- Main plate of a walking robot's foot: it spreads the leg's load over the ground.
- Datum: the ankle's centre, y to the rear, z up. The floor is at z = −70.
- On top, at z = −46: the ankle fork's base, reaching to y ±28, with M5 screws at (±21, ±12); the heel post, with M5 screws at (±21, 34) and (±21, 62).
- Also on top: a circuit board on M2.5 screws at (±19, −88) and (±19, −120). A sensor's tail comes up at (0, −108) and needs a 12 mm hole.
- Below, from z = −58.5: a 3 mm aluminium plate, bonded and screwed on, then a load film and a rubber sole.
- Worst load: 1.5 kN up at the ball of the foot, 95 mm ahead of the ankle.
- The other foot's middle is 241 mm away.
- 200 a year, on dry floors.

The faces above and below leave 12.5 mm of height. Solid metal would be needlessly heavy at the end of a swinging leg, so the plate is milled from 6061 with five pockets from below, 9 mm deep under a 3.5 mm roof. Full-depth metal stays where screws go in.

The 1.5 kN bends the foot most at the fork's front edge, with about 100 N m. There the pocketed plate alone would see some 235 MPa, close to 6061's yield of 276. With the 3 mm plate bonded on below it becomes a closed box, and the stress falls to about 40 MPa.

The outline is 116 mm wide at the ball and 245 mm long, from 168 mm ahead of the ankle to 77 mm behind. The upper edge has a 3 mm chamfer. A 4 mm hole in front is for a toe cap.

CAD program (CadQuery, mm):

```python
"""Foot plate."""

import math
import cadquery as cq

ANKLE_Z = 70
PITCH = {2: 0.4, 2.5: 0.45, 3: 0.5, 4: 0.7, 5: 0.8, 6: 1, 8: 1.25}


def polar(r, angle, u=0, v=0):
    return u + r * math.cos(math.radians(angle)), v + r * math.sin(math.radians(angle))


def grid(us, vs):
    return [(u, v) for u in us for v in vs]


def both(value):
    return -value, value


def wrap(plane, *circles):
    """The outline of a belt round circles (u, v, radius), anticlockwise; a negative radius hollows it."""
    spans = []
    for (u, v, r), (p, q, s) in zip(circles, circles[1:] + circles[:1]):
        way = math.degrees(math.atan2(q - v, p - u) - math.acos((r - s) / math.hypot(p - u, q - v)))
        spans.append((polar(r, way, u, v), polar(s, way, p, q), way))
    belt = plane.moveTo(*spans[-1][1])
    for (u, v, r), before, span in zip(circles, spans[-1:] + spans, spans):
        turn = (span[2] - before[2]) % 360 - 360 * (r < 0)
        belt = belt.threePointArc(polar(r, before[2] + turn / 2, u, v), span[0]).lineTo(*span[1])
    return belt.close()


def holes(start, end, d, spots):
    """Upright holes from start to end."""
    return cq.Workplane(origin=(0, 0, start)).pushPoints(spots).circle(d / 2).extrude(end - start)


def tapped(face, inward, m, grip, spots):
    """Blind threads for screws that go in by grip."""
    return holes(face, face + inward * math.ceil(grip + 3.2 * PITCH[m]), m, spots)


BOARD_M = 2.5
ANKLE_LEVER = 47
FOOT_TOP, SOLE_T = 24 - ANKLE_Z, 8
FOOT_SCREWS = grid(both(21), both(12))
HEEL_SCREWS = grid(both(21), (ANKLE_LEVER + 15,)) + grid(both(21), (ANKLE_LEVER - 13,))
FOOT_CIRCLES = [(14, -128, 40), (2, -95, 56), (118, -8, -80), (14, 45, 32)]  # toe, ball, waist and heel of one side
SENSOR_SCREWS = grid(both(19), both(16))
FOOT_BOARD_Y = -104
FILM_T, FILM_TAIL_Y, FILM_HOLE = 0.5, -8, 12  # the whole load passes a film between sole and plate; its tail comes up under the foot board, so far from its middle
FILM_HOLE_AT, FILM_TOP = [(0, FOOT_BOARD_Y + FILM_TAIL_Y + 4)], SOLE_T + FILM_T - ANKLE_Z
SOLE_PLATE_T, SOLE_SCREWS = 3, [(side * x, y) for x, y in ((42, -120), (42, -88), (30, 0), (35, 48)) for side in both(1)]  # it closes the foot's pockets and backs the whole film
POCKETS = [(44, -160, -125, 17), (51, -115, -93, 8), (46, -83, -56, 8), (35, -52, -19, 8), (15, -15, 71, 8)]  # half width, y from, y to, corner radius


def foot_outline(plane):
    return wrap(plane, *FOOT_CIRCLES, *[(-u, v, r) for u, v, r in FOOT_CIRCLES[::-1]])


under = FILM_TOP + SOLE_PLATE_T
foot = (
    foot_outline(cq.Workplane(origin=(0, 0, under)))
    .extrude(FOOT_TOP - under)
    .faces(">Z")
    .edges()
    .chamfer(3)
)
for half, y0, y1, r in POCKETS:
    foot = foot.cut(
        cq.Workplane(origin=(0, (y0 + y1) / 2, under))
        .rect(2 * half, y1 - y0)
        .extrude(FOOT_TOP - 3.5 - under)
        .edges("|Z")
        .fillet(r)
    )
foot = (
    foot.cut(holes(FOOT_TOP, under, 5, FOOT_SCREWS + HEEL_SCREWS))
    .cut(holes(FOOT_TOP, under, FILM_HOLE, FILM_HOLE_AT))
    .cut(cq.Workplane("XZ", origin=(0, -168, under + 4.5)).circle(2).extrude(-8))  # for the toe cap
    .cut(tapped(under, 1, 3, 7, SOLE_SCREWS))
    .cut(tapped(FOOT_TOP, -1, BOARD_M, 6, [(u, v + FOOT_BOARD_Y) for u, v in SENSOR_SCREWS]))
)

result = foot
```
